A pet robot's shell is a ball of 47.5 mm radius with a 2 mm wall. At the back, 1 mm above the ball's centre, the wall has a 6.3 mm hole pointing straight to the rear. Inside, on the same axis, the 3.5 mm tip of a push switch stands 42.6 mm from the ball's centre line. The switch needs 2.6 N and moves 0.25 mm.

Fill the hole with something a finger can press. It goes in from inside before the switch is fitted, and it must not fall out or rattle. The robot gets rolled about on the floor, which must not switch it off. Shell and switch board are separate parts, so expect a few tenths of error between them.

With only 0.25 mm of travel and a few tenths of error, a hard button would either rattle or hold the switch down. I mould it in silicone, which gives.

The head is 6 mm across in the 6.3 mm hole, and its face lies 0.5 mm below the skin, so a flat floor can't reach it. Its edge is rounded by 0.5 mm.

Behind the wall a thin skirt, 9.4 mm across and 0.4 mm thick, keeps the button from coming out. A flat skirt that only touches the wall takes up the error one way only: a switch that sits 0.3 mm too far in leaves the button 0.3 mm loose, and it rattles. So the skirt has a ring 0.7 mm high and 0.4 mm wide on its rim, toward the wall. At the sides the curved wall bends the skirt by about 0.4 mm, and by 0.1 to 0.7 mm over an error of 0.3 mm either way. In silicone of 50 Shore A, about 2.5 MPa, the 1.3 mm between head and ring gives at roughly 0.7 N per mm. That makes 0.5 N at most, so the 2.6 N switch stays up, and 0.3 N once the button is pressed in by 0.25 mm. The switch must come up again against that, and one of this kind may push back with only 0.5 N. Until the switch is fitted, the unbent skirt holds the stem up to 0.7 mm too far in, so the stem's end has a 0.8 mm chamfer that the switch's tip can slide onto. The model below shows the skirt unbent.

A 3.4 mm stem reaches exactly to the switch's tip. It is nearly as wide as the tip, and with the chamfer its end is still 1.8 mm across, so it presses squarely. The switch gives the return force, and no spring is needed.

The model, in CadQuery:

```python
"""Power button. Along its own axis: z is measured from the ball's centre line, and +z points out through the hole."""

import math
import cadquery as cq

BALL_R = 47.5
WALL = 2.0
DRAFT = 1.0
BUTTON_D = 6
BUTTON_SUNK = 0.5
BUTTON_SEAT = BALL_R - WALL - 0.55  # the skirt's outer face
SKIRT_T, SKIRT_RING = 0.4, 0.7  # the skirt's thickness, and the height of the ring on its rim
SWITCH_TIP = 42.6


def tan(degrees):
    return math.tan(math.radians(degrees))


def wall(d, root, tip):
    """The side of a round boss or hole, as (r, z) at root and at tip: d across at height tip, and wider by the draft at height root."""
    return [(d / 2 + abs(tip - root) * tan(DRAFT), root), (d / 2, tip)]


skirt_bottom = BUTTON_SEAT - SKIRT_T
ring_top = BUTTON_SEAT + SKIRT_RING
button_top = BALL_R - BUTTON_SUNK

profile = [
    (0, SWITCH_TIP),
    *reversed(wall(3.4, skirt_bottom, SWITCH_TIP)),
    *wall(BUTTON_D + 3.4, skirt_bottom, ring_top),  # a skirt that keeps the button in; the wall bends it by its ring, which takes up the error both ways
    *wall(BUTTON_D + 2.6, ring_top, BUTTON_SEAT),
    *wall(BUTTON_D, BUTTON_SEAT, button_top),
    (0, button_top),
]

button = cq.Workplane("XZ").polyline(profile).close().revolve(360, (0, 0), (0, 1))
button = button.faces(">Z").edges().fillet(0.5)
button = button.faces("<Z").edges().chamfer(0.8)  # the switch's tip slides onto it

result = button
```
